This shell sits on the back of a child's forearm and anchors a wrist-driven prosthetic hand; 30 a year are needed, each scaled to its wearer, for use in sweat and splashes up to 40 °C. Measured from the wrist axis on the centre line, the wrist is 44 mm wide, the forearm is 58 mm wide 60 mm back, padding takes 3 mm a side near the wrist but from 30 mm back ends above the strap slots, where only the strap lies between arm and wall, and at most 130 mm may be covered. The hand's hinge ears have inner faces 31 mm off centre and turn on pins 6.6 mm in diameter, 5 mm over flats, with 9 × 5 × 1.6 mm heads on the skin side, each loaded with 45 N; a cord anchor pulls forward with 75 N from 38 mm back, on a dovetail tongue 21.6 mm wide at its neck, 24.8 mm at its free face and 3.6 mm deep, slid in from behind and kept by a clip, whose barbs are 26.4 mm across and catch 79.5 mm back, and whose 28 × 3 mm grip starts 96 mm back; and a 51 × 1.5 mm strap, 60 mm back, holds the shell down with 76 N.

Every wearer needs another size, so I print the shell in PLA, curved and standing on its rims, with support under the roof and in the slots.

The arms are 5 mm thick and end 30.5 mm off centre, 0.5 mm clear of the ears. Oblong recesses sink the pin heads flush, and flats in the holes stop the pins turning.

Inside, the walls start 51 mm apart and open by 6.5° a side, which gives 61 mm at the strap: the forearm's 58 mm and 1.5 mm of strap on each side, with nothing to spare. The shell ends 113 mm back.

A raised deck carries the dovetail groove and leaves 2.8 mm under it. The groove is closed at the front: 75 N on about 70 mm² of contact is only 1.1 MPa, so the clip behind carries no cord pull. Notches beside the groove catch the clip's barbs and are open above, so that they can be pinched free.

The strap passes through a slot in each side, 3 mm wide and 56 mm long; a second slot lies above each. The shell's outer edges are rounded by 0.5 mm for the skin; those of the slots are broken by hand.

The part in build123d (millimetres):

```python
"""Gauntlet."""

import math
from build123d import *

PIN_HOLE, WRIST_HOLE = 6, 7
PIN_PLAY = 0.4
PIN_FLATS, PIN_HEAD = 2, 2  # a pin is so much thinner, and its head so much wider, than its hole
HEAD_LENGTH = 1.6
BARB_LENGTH = 1.6
CATCH_PLAY = 0.3
BLEND = 1.5  # where the deck rises from the shell
RIM = -8
EAR_R = 8
ARM_IN, ARM_OUT = 25.5, 30.5
CUFF_ROWS = [(10, ARM_OUT), (3, ARM_OUT), (-4, ARM_OUT), (-18, 30.7), (-32, 32.3), (-46, 34.3), (-60, 36.1), (-74, 37.6), (-88, 38.8), (-102, 39.6), (-116, 40)]  # y, half width
CUFF_TOP, CUFF_R, CUFF_ROOF, CUFF_ROOF_R = 25, 29, 21, 24
CUFF_FRONT, CUFF_TOP_END, CUFF_END = -19, -96, -113
TAPER_FROM, TAPER = -16, 6.5
SLOT_MIDDLE, SLOT_LENGTH, SLOT_WIDTH = -47, 53, 3  # along the tapered wall; for 51 mm (2 inch) tape
LOWER_SLOT_Z, UPPER_SLOT_Z, UPPER_SLOT_TILT = 1.5, 10.5, 25  # the upper one is square to the curved wall
DECK_TOP, DECK_HALF, DECK_SHOULDER = 27.4, 18.5, -47
DOVETAIL_HALF, DOVETAIL_DEPTH, DOVETAIL_FLARE, DOVETAIL_LAND, DOVETAIL_PLAY = 11, 3.6, 1.6, 0.6, 0.2
DOVETAIL_FLOOR = DECK_TOP - DOVETAIL_DEPTH
BLOCK_FRONT = -38
BLOCK_LENGTH = 37
BLOCK_BACK = BLOCK_FRONT - BLOCK_LENGTH
CLIP_CATCH_AT, CLIP_BARB, CLIP_BACK, CLIP_GRIP = -79.5, 0.8, -96, (28, 3)


def cos(degrees):
    return math.cos(math.radians(degrees))


def tan(degrees):
    return math.tan(math.radians(degrees))


def across(y):
    """The plane across the hand at y; its own axes are x and z, and it faces the elbow."""
    return Plane.XZ.offset(-y)


def arch(half, top, radius, bottom):
    """A section with upright sides and two round shoulders."""
    with BuildSketch(mode=Mode.PRIVATE) as section:
        with Locations((0, bottom)):
            Rectangle(2 * half, top - bottom, align=(Align.CENTER, Align.MIN))
        fillet(section.vertices().group_by(Axis.Y)[-1], radius)
    return section.sketch


def dovetail(grow=0.0):
    """The section of the gauntlet's dovetail groove, wider by grow on each side."""
    mouth = DOVETAIL_HALF + grow
    flank = [(mouth + DOVETAIL_FLARE, DOVETAIL_FLOOR), (mouth + DOVETAIL_FLARE, DOVETAIL_FLOOR + DOVETAIL_LAND), (mouth, DECK_TOP - DOVETAIL_LAND), (mouth, DECK_TOP)]
    with BuildSketch(mode=Mode.PRIVATE) as section:
        Polygon(*flank, *((-x, z) for x, z in reversed(flank)), align=None)
    return section.sketch


def pin_seat(half, hole=PIN_HOLE, head=HEAD_LENGTH, barbs=BARB_LENGTH):
    """The room for a pin along x in lugs that reach to +-half: a hole whose flats key the pin, and oblong recesses for its head and barbs."""
    high = hole - PIN_FLATS + PIN_PLAY
    with BuildPart(mode=Mode.PRIVATE) as seat:
        with BuildSketch(Plane.YZ):
            Circle(hole / 2)
            Rectangle(hole, high, mode=Mode.INTERSECT)
        extrude(amount=half + 1, both=True)
        for side, depth in ((-1, head), (1, barbs)):
            if depth:
                with BuildSketch(Plane.YZ.offset(side * (half - depth))):
                    Rectangle(hole + PIN_HEAD + PIN_PLAY, high)
                extrude(amount=side * (depth + 1))
    return seat.part


TAPERED_WALL = Pos(0, TAPER_FROM, 0) * Rot(0, 0, TAPER)  # its y runs along the gauntlet's thumb-side wall
WALL_AT = ARM_IN * cos(TAPER)

beyond, wide = CUFF_END - 5, CUFF_ROWS[-1][1] + 5
with BuildPart() as gauntlet:
    for y, half in CUFF_ROWS:
        with BuildSketch(across(y)):
            add(arch(half, CUFF_TOP, CUFF_R, RIM))
    loft()
    with BuildPart() as deck:  # the raised deck, with its tapering nose
        with BuildSketch(Plane.XY.offset(DECK_TOP)):
            with BuildLine():
                Polyline((DECK_HALF, DECK_SHOULDER), (DECK_HALF, CUFF_END), (-DECK_HALF, CUFF_END), (-DECK_HALF, DECK_SHOULDER))
                EllipticalCenterArc((0, DECK_SHOULDER), DECK_HALF, CUFF_FRONT - DECK_SHOULDER - 2, start_angle=0, arc_size=180)
            make_face()
        extrude(amount=10, dir=(0, 0, -1))
        fillet(deck.faces().sort_by(Axis.Z)[-1].edges().filter_by(lambda e: e.center().Y > CUFF_END + 1), 1.5)
    fillet(gauntlet.edges(Select.NEW).filter_by(lambda e: e.center().Y > CUFF_END + 1), BLEND)
    with BuildPart(mode=Mode.SUBTRACT):  # room for the forearm
        for y, half in ((2 * EAR_R, ARM_IN), (TAPER_FROM, ARM_IN), (beyond, ARM_IN + (TAPER_FROM - beyond) * tan(TAPER))):
            with BuildSketch(across(y)):
                add(arch(half, CUFF_ROOF, CUFF_ROOF_R, 2 * RIM))
        loft(ruled=True)
    with BuildSketch(Plane.YZ) as side:  # arms, front arch and slanted end
        with BuildLine():
            Polyline((0, EAR_R), (CUFF_FRONT, EAR_R), (CUFF_FRONT, DECK_TOP + 1), (CUFF_TOP_END, DECK_TOP + 1), (CUFF_END, 0), (CUFF_END, RIM), (0, RIM))
            ThreePointArc((0, RIM), (EAR_R, 0), (0, EAR_R))
        make_face()
        fillet(side.vertices().sort_by_distance((CUFF_FRONT, EAR_R))[0], 12)
        fillet(side.vertices().group_by(Axis.X)[0], 5.5)
    extrude(amount=wide, both=True, mode=Mode.INTERSECT)
    fillet(gauntlet.edges(Select.NEW), 0.5)  # no sharp edge toward the skin
    with BuildSketch(across(BLOCK_FRONT)):  # dovetail groove: open toward the elbow, so the cords pull the block against its closed end
        add(dovetail())
    extrude(amount=BLOCK_FRONT - CUFF_END, mode=Mode.SUBTRACT)
    with BuildSketch(Plane.XY.offset(DOVETAIL_FLOOR)):  # notches for the clip's barbs, open above so that they can be pinched free, and a seat for its grip
        with Locations((0, CLIP_CATCH_AT - CATCH_PLAY)):
            Rectangle(2 * (DOVETAIL_HALF + DOVETAIL_FLARE + CLIP_BARB + DOVETAIL_PLAY), BLOCK_BACK - CLIP_CATCH_AT + CATCH_PLAY, align=(Align.CENTER, Align.MIN))
        with Locations((0, CLIP_BACK + CATCH_PLAY)):
            Rectangle(CLIP_GRIP[0] + 2 * CATCH_PLAY, CLIP_BACK - CUFF_END, align=(Align.CENTER, Align.MAX))
    extrude(amount=DOVETAIL_DEPTH, mode=Mode.SUBTRACT)
    with BuildPart(mode=Mode.SUBTRACT):
        for z, tilt in ((LOWER_SLOT_Z, 0), (UPPER_SLOT_Z, UPPER_SLOT_TILT)):  # strap slots
            with BuildSketch(Plane(TAPERED_WALL * Pos(WALL_AT, SLOT_MIDDLE, z) * Rot(0, -tilt, 0) * Plane.YZ.location)):
                SlotCenterToCenter(SLOT_LENGTH, SLOT_WIDTH)
            extrude(amount=ARM_IN / 2, both=True)
        with Locations((ARM_OUT, 0, 0)):  # the wrist pin's head lies sunk, clear of the skin
            add(pin_seat(ARM_OUT - ARM_IN, WRIST_HOLE, barbs=0))
        mirror(about=Plane.YZ)

result = gauntlet.part
```
